This post carries conductors on both sides of an insulating board and passes current through it. Six per cabinet make 1,800 a year.

The board is 10 mm thick with a 14 mm hole; take z = 0 at its front face. In front, conductors must lie at z = 10. Bars and cable lugs there stack up to 10 mm, under an M8 nut with washer, 8.8 mm high together. Behind the board, some posts hold a 3 mm copper link under the same kind of nut. An earthed steel plate stands at z = -35, and bare live metal must stay 8 mm away from it.

Up to 105 A flows from front to back. Both nuts are tightened to 11 N m, and the joints must stay tight although the board may creep. The air is that of a ventilated outdoor cabinet.

Creep rules out clamping the link against the board. The neck therefore runs right through and ends 1 mm behind it, so the link is clamped on metal.

The post is free-cutting brass, sawn from 16 mm hexagon bar and turned at both ends. The hexagon stays for 10 mm in front: it sets the conductors' height, stops the post as it is pressed in, and takes a spanner while the nuts are tightened. The knurled neck is 14.1 mm in the 14 mm hole.

The front M8 stud is 19 mm long, for 10 + 8.8 = 18.8 mm of stack and nut. The rear one is 14 mm, for 3 + 8.8 = 11.8 mm. It ends at z = -25, 10 mm from the steel plate.

The neck's section is 156 mm², so 105 A gives 0.7 A/mm². Nickel plating keeps the contact faces sound.

The model, in OpenSCAD:

```openscad
// Bus post.

$fn = 96;

LEAD_IN = 0.8;
BUS_BACK = 25;
BUS_FRONT = 35;
BUS_POST_H = 10;
// the posts: across flats, neck, rear and front thread
BUS_HEXAGON = 16;
BUS_NECK = 14;
BUS_TAIL = 14;
BUS_STUD = 19;
BUS_SHOULDER = BUS_BACK - 1;  // the necks stand out behind the thickest sheet

top = BUS_POST_H + BUS_STUD;
back = BUS_SHOULDER - BUS_FRONT;
stud_r = 4;
neck_r = (BUS_NECK + 0.1) / 2;

module hexagon(flats) {
    circle(r = flats / 2 / cos(30), $fn = 6);
}

// Revolves an outline of [radius, z] about z.
module turned(points) {
    rotate_extrude() polygon(points);
}

union() {
    // threaded shaft, chamfered at both ends
    turned([
        [0, back - BUS_TAIL],
        [stud_r - LEAD_IN, back - BUS_TAIL],
        [stud_r, back - BUS_TAIL + LEAD_IN],
        [stud_r, top - LEAD_IN],
        [stud_r - LEAD_IN, top],
        [0, top]
    ]);

    // neck, running up into the hexagon
    turned([
        [0, back],
        [neck_r - LEAD_IN, back],
        [neck_r, back + LEAD_IN],
        [neck_r, BUS_POST_H / 2],
        [0, BUS_POST_H / 2]
    ]);

    linear_extrude(BUS_POST_H) hexagon(BUS_HEXAGON);
}
```
